The pillow section of an upholstered bed deck needs a cloth edging along one long-side edge. This is the one for the far side; 4,000 a year.

Datum is the hinge to the back section (x = 0, z = 0) and the bed's centre line (y = 0).

- The plywood runs from x = -170 to -16, its underside is at z = 16 and its edge at y = 708.
- Foam covers it up to z = 60. A 1 mm centre cloth lies on that and ends at y = 645, where the edging is sewn over it.
- Another edging crosses the free head end and is sewn on over this one.
- The pillow section tilts up to 40 degrees toward the back section, whose pad has the same lean at the fold.
- The fixed surround begins at y = 728.

It is rubbed by bedding and must show no raw edge.

Bedding rubs this edge and people see it, so it is a 1 mm cloth, cut flat, given a sewn dart at each of its two outer corners to take up the surplus, and stretched over the foam, then stapled under the board. The model doesn't have the darts yet: it still shows the cloth running unbroken round both corners.

On top it starts at y = 635, which gives a 10 mm lap over the centre cloth for the seam. It goes round the side at y = 720, leaving 8 mm to the surround, and back underneath to y = 635. That puts 73 mm of cloth under the plywood for the staples and keeps that raw edge out of sight.

If the cloth simply ended at y = 635, its raw edge would show on the centre cloth. So the flat cut is 10 mm wider there, and that strip is turned under, back to y = 645, before the seam is sewn through it. This hem is two cloths thick and stands 1 mm proud, at z = 63. It runs from the fold to x = -97. From there on the edging across the head end, 85 mm wide like this one, covers the edge.

The outer top edge is drawn to a 20 mm radius, a soft edge that the cloth can follow without a crease. At the fold the end face leans back 21 degrees. Two such faces allow 42 degrees, so the pads still clear each other at 40. There the corners are tight, at 3 mm, to keep the fold line narrow.

The part in CadQuery (millimetres):

```python
"""Pillow border far."""

from math import cos, radians, tan
import cadquery as cq

CLOTH = 1
SEAM = 10
TUBE = 30
DECK_W = 1440
DECK_TOP = 62
BORDER = 85
PILLOW_L = 182
PILLOW_MAX = 40
EDGE_R = 19
UNDER_R = 7
FOLD_R = 2
FOLD_GAP = 1.5
BOARD_Z, CENTRE_Y = TUBE / 2 + CLOTH, DECK_W / 2 - BORDER
COVER_TOP = DECK_TOP - CLOTH
PILLOW_LEAN = PILLOW_MAX / 2 + 1


def outline(grow):
    """A section's side view, grow outside its borders' inner face: bottom and top corner at the head end, then top and bottom at the foot end."""
    a = radians(PILLOW_LEAN)
    bottom, top = BOARD_Z - grow, COVER_TOP + grow
    head = -PILLOW_L + CLOTH - grow
    foot = [(-(z * tan(a) + (CLOTH + FOLD_GAP - grow) / cos(a)), z) for z in (top, bottom)]
    return [(head, bottom), (head, top)] + foot


def edge_shape(grow, start_y):
    """The padded shape of a section's far edge, from start_y outward."""
    side_y = DECK_W / 2 - CLOTH + grow
    return (
        cq.Workplane("XZ", origin=(0, start_y, 0))
        .polyline(outline(grow))
        .close()
        .extrude(start_y - side_y)
        # rounded top and head corner
        .edges("(>Z and >Y) or (>Z and <X) or (<X and >Y)")
        .fillet(EDGE_R + grow)
        # underside, except at the fold
        .faces("<Z")
        .edges("not (<Y or >X)")
        .fillet(UNDER_R + grow)
        # leaning face at the fold
        .faces(">X")
        .edges("not <Y")
        .fillet(FOLD_R + grow)
    )


outer = edge_shape(CLOTH, CENTRE_Y)
# On top the edge is turned under, two cloths thick, as far as the head end's edging leaves it in view
lap = cq.Workplane("XY", origin=(BORDER - PILLOW_L, CENTRE_Y, COVER_TOP - CLOTH)).box(PILLOW_L - BORDER, SEAM, SEAM, centered=False)
hem = outer.translate((0, 0, CLOTH)).intersect(lap)

result = outer.union(hem).cut(edge_shape(0, CENTRE_Y - 5))
```
